When a child holds the robot's legs, the last gear must slip on its shaft at about 90 N·mm. This part sits on the shaft, and that gear drives it through its end face; the gear's face will be cut to match yours.

Measure along the shaft from the far shoulder of its collar. The shaft is 2.0 mm, knurled from 1 to 10.1; the collar is 3.2 across and 0.8 long, behind the datum. The gear is 3 thick with a 4.6 bore, and its near face stands at 0.7. A coil spring, 5.0 inside, presses it toward you with 9 N. The spring's cap has a 4.4 spigot that must stop against your part at 6.4. Another gear turns 1.0 behind the datum, and a pinion leaves a radius of 8.4. It runs greased indoors. 200,000 a year.

Slipping faces must ride over each other many times without wearing out, so I use acetal, injection moulded.

The disc is 12 across and 1.5 thick, with six V ridges 0.8 high on its face. Their flanks slope at 53 degrees, a rise of 1.33 for each mm of run, and lie at a mean radius of 4.55. Each ridge is 1.6 wide at its foot. With 9 N that gives 55 N·mm before friction. Friction and the spring's further compression raise it. At the crest the spring is pressed 5.0 instead of 4.2 and gives 10.7 N; with a friction of about 0.15 for greased acetal, the gear slips at 10.7 x 4.55 x (1.33 + 0.15) / (1 - 1.33 x 0.15) = 90 N·mm. A test must show whether it does. Flanks of 45 degrees would slip at 66 by the same sum, a quarter short.

A sleeve of 4.4 runs through the gear's bore into the spring and ends at 6.4, where the cap stops. That fixes the spring's length without adjustment. The bore is 1.92, a press fit on the knurl. A recess of 3.4 by 0.8 in the back swallows the collar, so the hub stops on its shoulder and ends 0.2 short of the gear behind. The mould's gate scar lies in a dimple of the back, also clear of that gear.

CAD program (build123d, mm):

```python
"""Clutch hub. It is pressed on until the floor of its recess meets the shaft's collar.

z = 0 is the hub's back, 0.8 behind the collar's far shoulder; +Z points toward the spring.
"""

from build123d import *

LEAD_IN = 0.3
FAR = 60
PRESS_BORE = 1.92
SHAFT_COLLAR = (3.2, 0.8)
GATE_DIMPLE = (2, 0.4)
HUB_GATE = 3.9
CLUTCH_X = -0.8
CLUTCH_D, CLUTCH_DISC, CLUTCH_RIDGES, RIDGE_H, SLEEVE_D, OUTPUT_W = 12, 1.5, 6, 0.8, 4.4, 3
RIDGE_SLOPE = 4 / 3  # rise over run of the ridges' flanks, 53 degrees: it slips at about 90 N mm
CLUTCH_SPRING, CAP_SPIGOT = (6.2, 0.6, 5.2, 9.4), 2.5  # outside, wire, fitted, free


def join(*shapes):
    add(list(shapes), clean=False)


BASE = (Align.CENTER, Align.CENTER, Align.MIN)
CAP_X = CLUTCH_X + CLUTCH_DISC + OUTPUT_W + CLUTCH_SPRING[2]


def bore(d, lead_in=0.0):
    Cylinder(d / 2, 4 * FAR, mode=Mode.SUBTRACT)
    if lead_in:
        chamfer(edges().filter_by(GeomType.CIRCLE).filter_by(lambda e: abs(e.radius - d / 2) < 1e-6), lead_in)


def gate_dimple(r, z, way=1, d=GATE_DIMPLE[0]):
    """In a face at z that looks that way."""
    with Locations(Plane((r, 0, z), z_dir=(0, 0, -way))):
        Cone(d / 2, d / 2 - 0.15, GATE_DIMPLE[1], align=BASE, mode=Mode.SUBTRACT)


def ridges(z, more=0.0):
    """The clutch's V ridges, which ride out of their grooves under too much torque."""
    h, r0, r1 = RIDGE_H + more, SLEEVE_D / 2 + 1.2 - 3 * more, CLUTCH_D / 2 - 0.3 + 3 * more
    foot = 0.2 + h / RIDGE_SLOPE
    ridge = Solid.extrude(Face(Wire.make_polygon([(r0, -foot, z), (r0, foot, z), (r0, 0.2, z + h), (r0, -0.2, z + h)])), (r1 - r0, 0, 0))
    return [ridge.rotate(Axis.Z, 360 * k / CLUTCH_RIDGES) for k in range(CLUTCH_RIDGES)]


with BuildPart() as part:
    Cylinder(CLUTCH_D / 2, CLUTCH_DISC, align=BASE)
    Cylinder(SLEEVE_D / 2, CAP_X - CAP_SPIGOT - CLUTCH_X, align=BASE)
    join(*ridges(CLUTCH_DISC))
    Cylinder(SHAFT_COLLAR[0] / 2 + 0.1, SHAFT_COLLAR[1], align=BASE, mode=Mode.SUBTRACT)
    bore(PRESS_BORE, LEAD_IN)
    gate_dimple(HUB_GATE, 0, -1)

result = part.part
```
